At the front of an air cylinder, a loose bronze gland sits in a recess in the end block. Something must keep air pressure from pushing it out, yet let it be removed from the front. The datum is the block's front face, on the centre line.

- The block is 63.5 mm square.
- The gland's flange, 41.2 mm across, lies just behind the datum. Its 38.05 mm nose points forward and must stand 12.7 mm clear of this piece; it ends 22.2 mm in front of the datum.
- At 17.2 bar the gland pushes forward with 1.43 kN.
- Four 5/16-24 tie rods come through at ±23.37 mm both ways. Each has a 14.3 mm washer and a nut that pulls 9.4 kN.
- This piece must not stand out past the block's sides.
- Quantity 1,000 a year, used indoors.

One plate under the four nuts does the job without extra screws. The gland's nose leaves 9.5 mm for its thickness, and the plate uses all of it.

The bore is 38.1 mm. The nose passes with 0.05 mm to spare, while the flange is caught on a ring of about 145 mm², or 10 MPa.

The tie-rod holes are 8.4 mm, countersunk to 10 mm. Each washer then bears 9,449 N / 82 mm² = 115 MPa, about half the yield of mild steel S235. The plate is milled from flat bar, bored and black oxided for indoor use.

It is 62.2 mm square, which sets it 0.6 mm inside the block on each side. The gland's nose centres it, so this margin is left for a slight turn on the tie rods. Its corners are chamfered 0.6 mm.

The part in build123d (millimetres):

```python
"""Retainer."""

from build123d import *

IN = 25.4
EDGE = 0.4  # edge break
TIE_SPACING = 1.84 * IN  # NFPA pattern
TIE_HOLE, TIE_MOUTH = 8.4, 10  # countersunk at both ends, to find the standing rods
RETAINER_SQUARE, RETAINER_L = 2.45 * IN, 3 / 8 * IN
RETAINER_CORNER = 0.6
RETAINER_BORE = 1.5 * IN
CORNERS = [(sx * TIE_SPACING / 2, sy * TIE_SPACING / 2) for sx in (-1, 1) for sy in (-1, 1)]
UP = (Align.CENTER, Align.CENTER, Align.MIN)


def round_edges(part, d, z):
    """The circles of diameter d at height z."""
    return [e for e in part.edges().filter_by(GeomType.CIRCLE) if abs(e.radius - d / 2) < 1e-3 and abs(e.arc_center.Z - z) < 1e-3]


def end_block(side, length, corner=0):
    """A square block with broken edges and the four countersunk tie-rod holes."""
    with BuildPart() as block:
        Box(side, side, length, align=UP)
        if corner:
            chamfer(block.edges().filter_by(Axis.Z), corner)
        chamfer(block.edges().filter_by(Plane.XY), EDGE)
        with Locations(*CORNERS):
            Hole(TIE_HOLE / 2)
        chamfer(round_edges(block, TIE_HOLE, 0) + round_edges(block, TIE_HOLE, length), (TIE_MOUTH - TIE_HOLE) / 2)
    return block.part


with BuildPart() as plate:
    add(end_block(RETAINER_SQUARE, RETAINER_L, RETAINER_CORNER))
    Hole(RETAINER_BORE / 2)
    chamfer(round_edges(plate, RETAINER_BORE, 0) + round_edges(plate, RETAINER_BORE, RETAINER_L), EDGE)

result = plate.part
```
